A toy robot's forearm is two shells that close on the elbow and the hand. Design the outer one. Origin on the elbow axis, x outward along it, z up the straight arm, y rearward; the seam is x = 0.

- Upper arm's eye: radius 8 mm, 9 mm thick, with a 2 mm web at x = 0 between two hollows, 12.6 mm wide at the web, and a 6.1 mm bore. Above it, a block's underside lies at z = 8.05. The elbow bends forward 0 to 80°.
- Inner shell: a 6 mm socket ends at x = −1.6 with a 2.9 mm hole behind; at z = −23, a seat for a 4.4 mm boss has a 2.4 mm hole.
- Hand: stem 8.9 mm along z, collar outside z = −36, flange face at z = −32.45.
- Rubber rings of 1.5 mm cord at elbow and wrist, squeezed to 1.15 mm, hold the pose.
- A 9 mm cap with a 6.6 mm stem covers the elbow.
- The hand is pulled with 70 N.
- 100,000 a year.

The elbow decides the shape. A spigot, 5.9 mm across, passes through the eye's web into the other shell's socket and takes a 2.6 mm screw, so the pivot is also a fastening. Its shoulder stands at x = 2.15, 1.15 mm from the web, which sets the ring's squeeze. At the wrist the end wall is 2.4 mm thick, which leaves the same 1.15 mm under the hand's flange. Ramps beside the seam lead that ring in as the shells close.

The fork leaves 0.2 mm beside the eye. Its square heel meets the block when the arm is straight, and its flared front at 80°, so no separate stop is needed.

The shell is moulded in ABS, 1.4 mm thick and parted at the seam. Two 1.1 mm ribs carry the fork's walls down to the wrist, for the pull. A second boss at z = −23 takes a 2.2 mm screw. A recess takes the cap, 0.45 mm deep.

CAD program (build123d, mm):

```python
"""Right forearm outer. Right is as seen from the robot's front, so this is its own left arm."""

import math
from bisect import bisect
from functools import cache
from itertools import accumulate
from build123d import *

THIN = 1.4  # small shells and ribs
POST_DRAFT = 0.65  # bosses, wells and ribs
BOSS, SMALL_BOSS = (5.4, 2.08), (4.4, 1.76)  # outside, pilot hole
WELL, SMALL_WELL = (7.8, 5.4, 2.9), (6.8, 4.6, 2.4)  # outside, bore, clearance hole
WELL_FLOOR, WELL_SKIRT = 1.5, 0.8
PLAY = 0.1  # between pieces that lie still on each other
RUN = 0.2  # between mouldings that move
REVEAL = 0.5  # width of the groove along a seam, which is half as deep
RING_POINTS, RING_COUNT = 36, 22
ELBOW_CAP_D = 9
CAP_SUNK = 0.45
PEG_D = 8.9
RING_FLANGE, RING_RAMP = (12.4, 1, 2.2), (0.45, 2)  # behind a friction ring: across, thick, length of the cone that the ring is pushed over; depth and length of the ramp at a seam
RING_SQUEEZED = 1.15
PIVOT_D = 6
PIVOT_BOSS_D = 9.4
PIVOT_WELL = 6.4
WEB = 2
ELBOW_CAP_LEAD = (0.3, 0.9)
TONGUE_HALF = 4.5
ELBOW_R = 8
FORK_HALF = 13
FORK_FLOOR = -11.5
ELBOW_DISH, ELBOW_FACE = (5.4, 6.3), 12.4  # the hollow round an elbow cap: radius of floor and rim, and its floor from the seam
WRIST_DROP, WRIST_WALL, FOREARM_SCREW_Z = 36, 2.4, -23  # wall and screw
FORK_RIBS, FORK_RIB_T = ((7.3, -8), (-9.3, -10.5)), 1.1  # they carry the walls of each lug on to the wrist: y and upper end


def slant(y):
    return 0.2 * y


FOREARM = (((-WRIST_DROP, -2, 2, -2, 2, 0), (-35.7, -11, 11, -10.5, 10.5, 0), (-29, -15.5, 15.5, -14.5, 14.5, 0), (-19, -17, 17, -15.5, 15.5, 0.5), (-9.5, -16, 16, -14.5, 14.5, 1), (-8, -3, 3, -3, 3, 0)),
           (0, 0), (0.7, 0.7, 0.7, 0.7), 0, slant)
ELBOW_RANGE = (0, 80)


def tan(degrees):
    return math.tan(math.radians(degrees))


def polar(length, degrees):
    return length * math.cos(math.radians(degrees)), length * math.sin(math.radians(degrees))


def across_x(x):
    """The plane at x, drawn in (y, z), looking toward +x."""
    return Plane.YZ.offset(x)


def slab(x=(-150, 150), y=(-150, 150), z=(-150, 300)):
    """All that lies between the given limits."""
    return Solid.make_box(abs(x[1] - x[0]), abs(y[1] - y[0]), abs(z[1] - z[0]), Plane((min(x), min(y), min(z))))


def post(root, tip, d, draft=POST_DRAFT):
    """A round post or core pin, d across at its tip and thicker toward its root."""
    way = Vector(tip) - Vector(root)
    plane = Plane(root, z_dir=way)
    if draft:
        return Solid.make_cone(d / 2 + way.length * tan(draft), d / 2, way.length, plane)
    return Solid.make_cylinder(d / 2, way.length, plane)


def hole(a, b, d):
    return post(a, b, d, 0)


def rect(u0, u1, v0, v1):
    return (u0, v0), (u1, v0), (u1, v1), (u0, v1)


def prism(plane, corners, depth, taper=0, corner=0, grow=0):
    """An outline with round corners, grown all round, and extruded with draft."""
    way = plane.z_dir * math.copysign(1, depth)
    with BuildPart() as body:
        with BuildSketch(plane) as outline:
            Polygon(*corners, align=None)
            if grow:
                offset(amount=grow, kind=Kind.INTERSECTION)
            if corner:
                fillet(outline.vertices(), corner)
        extrude(amount=abs(depth), dir=way)
        if taper:
            draft([face for face in body.faces() if abs(face.normal_at().dot(way)) < 0.5], Plane(plane.origin, z_dir=way), taper)
    return body.solid()


def turned(profile, plane=Plane.XY):
    """A profile (r, z) turned about the plane's normal; a corner (r, z, radius) is rounded."""
    with BuildPart() as body:
        with BuildSketch(Plane.XZ) as section:
            Polygon(*(p[:2] for p in profile), align=None)
            for r, z, radius in (p for p in profile if len(p) == 3):
                fillet(section.vertices().sort_by_distance((r, z))[0], radius)
        revolve(axis=Axis.Z)
    return body.solid().moved(plane.location)


def faired(rows, lift):
    """Rows at even steps on the smooth curve that the control polygon gives."""
    for _ in range(5):
        cut = [tuple(p + (q - p) * t for p, q in zip(a, b)) for a, b in zip(rows, rows[1:]) for t in (0.25, 0.75)]
        rows = [rows[0], *cut[1:-1], rows[-1]]
    run = [0, *accumulate(math.hypot(b[0] - a[0] + (b[5] - a[5]) * lift, math.dist(a[1:5], b[1:5]) / 2) for a, b in zip(rows, rows[1:]))]
    steps = [(bisect(run, s := run[-1] * k / RING_COUNT) - 1, s) for k in range(RING_COUNT)]
    return [*(tuple(p + (q - p) * (s - run[i]) / (run[i + 1] - run[i]) for p, q in zip(rows[i], rows[i + 1])) for i, s in steps), rows[-1]]


def ring(form, z, x0, x1, y0, y1, rise):
    """The points of one section of a sculpted body."""
    _, (xm, ym), fullness, start, lift = form
    points = []
    for k in range(RING_POINTS):
        c, s = polar(1, start + 360 * k / RING_POINTS)
        r = math.sqrt(2 / (1 + math.sqrt(1 - (2 * c * s * fullness[2 * (s > 0) + (c > 0)]) ** 2)))
        y = ym + r * s * (y1 - ym if s > 0 else ym - y0)
        points.append(Vector(xm + r * c * (x1 - xm if c > 0 else xm - x0), y, z + rise * lift(y)))
    return points


@cache
def skin(form, depth=0):
    """A sculpted body lofted through its sections, with its surface sunk by depth."""
    grid, sections = [ring(form, *row) for row in faired(form[0], form[4](10))], []
    for i, points in enumerate(grid):
        below, above, sunk = grid[max(i - 1, 0)], grid[min(i + 1, RING_COUNT)], []
        for k, p in enumerate(points):
            q = p - (points[(k + 1) % RING_POINTS] - points[k - 1]).cross(above[k] - below[k]).normalized() * depth
            sunk.append(q if 0 < i < RING_COUNT else Vector(q.X, q.Y, p.Z + (-depth if i else depth)))
        sections.append(Wire([Edge.make_spline(sunk, periodic=True, parameters=list(range(RING_POINTS + 1)))]))
    return Solid.make_loft(sections)


def meets(body, start, way):
    """Where a line from start first meets the body's surface, and the normal there."""
    hits = body.find_intersection_points(Axis(start, way))
    return min((h for h in hits if (h[0] - Vector(start)).dot(Vector(way)) > 0), key=lambda h: (h[0] - Vector(start)).length)


def screw_well(seat, way, back, size=WELL, boss=BOSS, thick=WELL_FLOOR):
    """The well that a screw's head lies in, and what is cut out of it. Its skirt centres on the boss."""
    seat, way, (outside, bore, clear) = Vector(seat), Vector(way), size
    floor = seat + way * thick
    end = floor + way * WELL_SKIRT * bool(boss)
    cuts = [post(seat - way * back, seat, bore), hole(seat - way, end + way * PLAY, clear)]
    if boss:
        cuts.append(post(end + way * PLAY, floor, boss[0] + PLAY, 8))
    return post(seat - way * (back + 1), end, outside), cuts


def pilot_hole(top, way, deep, size=BOSS):
    """A drafted core-pin hole for a thread-forming screw, with a lead-in."""
    d = size[1]
    return turned([(0, -0.2), (d / 2 + 0.4, -0.2), (d / 2, 0.3), (d / 2 - deep * tan(0.55), deep), (0, deep)], Plane(top, z_dir=way))


def ring_ramps(seat, bore):
    """What is cut from a split wall whose seat, on z = 0 of that plane, a friction ring slides onto: a ramp each side of the seam, on y = 0, and a chamfer round the bore."""
    (deep, long), r = RING_RAMP, RING_FLANGE[0] / 2 + 0.5
    ramp = prism(across_x(-r), ((0, -deep), (2 * long, deep), (-2 * long, deep)), 2 * r)
    return [cut.moved(seat.location) for cut in (ramp, turned([(0, -deep), (bore / 2 - 0.05, -deep), (bore / 2 + 2 * deep, deep), (0, deep)]))]


def screw_boss(room, top, way, size=BOSS):
    """A boss from top to the wall of the room, cored down to that wall."""
    top, way = Vector(top), Vector(way)
    spot, normal = meets(room, top, way)
    deep = (spot - top).length
    return post(top + way * (deep + 12), top, size[0]), [pilot_hole(top, way, deep - 0.3, size)]


def rib(root, tip, across, width, thick):
    """A flat rib from root to tip, width along across and thick at its tip, with draft."""
    way = Vector(tip) - Vector(root)
    grow = way.length * tan(POST_DRAFT)
    return prism(Plane(root, x_dir=across, z_dir=way), rect(-width / 2, width / 2, -thick / 2, thick / 2), way.length, POST_DRAFT, grow=grow)


PIVOT_SEAT = WEB / 2 + 2.1  # the pivot screw's head, from the middle of the web


def pivot(way, face, screwed, cap_d):
    """One half of a friction pivot that runs from the origin along way out to face, and what is cut out of it.
    The screwed half has a socket; the other has the spigot, and a seat that squeezes the rubber ring against the web.
    Without cap_d the well stays open; a capped screw's well has a lead-in for the ring of its cap."""
    plane, r, boss, well = Plane((0, 0, 0), z_dir=way), PIVOT_D / 2, PIVOT_BOSS_D / 2, PIVOT_WELL / 2
    lean, seat = face * tan(POST_DRAFT), WEB / 2 + RING_SQUEEZED
    recess = [(well + lean, face - CAP_SUNK), (cap_d / 2 + PLAY, face - CAP_SUNK), (cap_d / 2 + PLAY, face + 1)] if cap_d else [(well + lean, face + 1)]
    if screwed and cap_d:
        deep, long = ELBOW_CAP_LEAD
        recess[:1] = [(well + lean, face - CAP_SUNK - long), (well + lean + deep, face - CAP_SUNK)]
    mouth = [*recess, (0, face + 1)]
    if screwed:
        solid = turned([(0, WEB / 2 + 0.02), (boss, WEB / 2 + 0.02), (boss + lean, face - 0.6), (0, face - 0.6)], plane)
        bore = [(0, 0), (r + 0.1, 0), (r, WEB / 2 + 0.6), (WELL[2] / 2, WEB / 2 + 0.6), (WELL[2] / 2, PIVOT_SEAT), (well, PIVOT_SEAT)]
        return solid, [turned(bore + mouth, plane)]
    tip = -WEB / 2 - 0.6
    solid = turned([(0, tip), (r - 0.35, tip), (r - 0.1, tip + 0.3), (r - 0.04, seat), (boss, seat), (boss + lean, face - 0.6), (0, face - 0.6)], plane)
    return solid, [turned([(0, seat + 2.9), (well, seat + 2.9), *mouth], plane), pilot_hole(Vector(way) * tip, way, seat + 3.2 - tip)]


def fork_lug(side, depth=0):
    """Its square heel stops the straight arm on the upper arm's block, and its flared front the bent one."""
    r, low, lean = ELBOW_R - depth, -20 - depth, 90 - ELBOW_RANGE[1]
    corner = -r * tan(45 - lean / 2)
    start = TONGUE_HALF - depth
    with BuildPart() as lug:
        with BuildSketch(across_x(side * start)) as outline:
            Polygon((r, r), (corner, r), (corner - (r - low) * tan(lean), low), (r, low), align=None)
            fillet(outline.vertices().sort_by_distance((corner, r, 0))[0], r - 0.05)
            fillet(outline.vertices().sort_by_distance((r, r, 0))[0], 3.5 - depth)
        extrude(amount=(ELBOW_FACE - depth if depth else FORK_HALF) - start, dir=(side, 0, 0), taper=POST_DRAFT)
        fillet(lug.faces().sort_by(Axis.X)[0 if side < 0 else -1].edges(), 0.4 if depth else 1)
    return lug.solid()


def fork_gap():
    return slab(x=(-TONGUE_HALF - RUN, TONGUE_HALF + RUN), z=(FORK_FLOOR, 20))


def wrist_bore():
    return hole((0, 0, -WRIST_DROP - 20), (0, 0, WRIST_WALL + 1 - WRIST_DROP), PEG_D + RUN)


def forearm_well():
    return screw_well((-WELL_FLOOR, 0, FOREARM_SCREW_Z), (1, 0, 0), 18, SMALL_WELL, SMALL_BOSS)


@cache
def forearm_half(side):
    """The right forearm's inner half (side -1), which takes the screws' heads, or its outer half."""
    room = skin(FOREARM, THIN)
    boss, cuts = pivot((side, 0, 0), ELBOW_FACE, side < 0, ELBOW_CAP_D)
    (floor, rim), out = ELBOW_DISH, Plane((0, 0, 0), z_dir=(side, 0, 0))
    cuts.append(turned([(0, ELBOW_FACE), (floor, ELBOW_FACE), (rim, FORK_HALF + PLAY), (0, FORK_HALF + PLAY)], out))
    tie, tie_cuts = forearm_well() if side < 0 else screw_boss(room, (0, 0, FOREARM_SCREW_Z), (1, 0, 0), SMALL_BOSS)
    end_wall = prism(Plane.YZ, rect(-20, 20, -WRIST_DROP - 5, WRIST_WALL - WRIST_DROP), side * 20, -POST_DRAFT)
    ribs = [rib((side * 18, y, (top - WRIST_DROP) / 2), (side * (TONGUE_HALF + RUN), y, (top - WRIST_DROP) / 2), (0, 0, 1), top + WRIST_DROP, FORK_RIB_T) for y, top in FORK_RIBS]
    with BuildPart() as half:
        add([skin(FOREARM) & slab(x=(side * REVEAL / 2, side * 30)), skin(FOREARM, REVEAL / 2) & slab(x=(0, side * REVEAL / 2)), fork_lug(side)])
        add([room.fuse(fork_lug(side, THIN)).cut(tie, end_wall, *ribs), fork_gap(), wrist_bore()], mode=Mode.SUBTRACT)
        add([boss, tie & slab(x=(0, 5))] if side < 0 else boss)
        add([*cuts, *tie_cuts, *ring_ramps(Plane((0, 0, WRIST_WALL - WRIST_DROP), (0, 1, 0), (0, 0, 1)), PEG_D + RUN)], mode=Mode.SUBTRACT)
    return half.part


result = forearm_half(1)
```
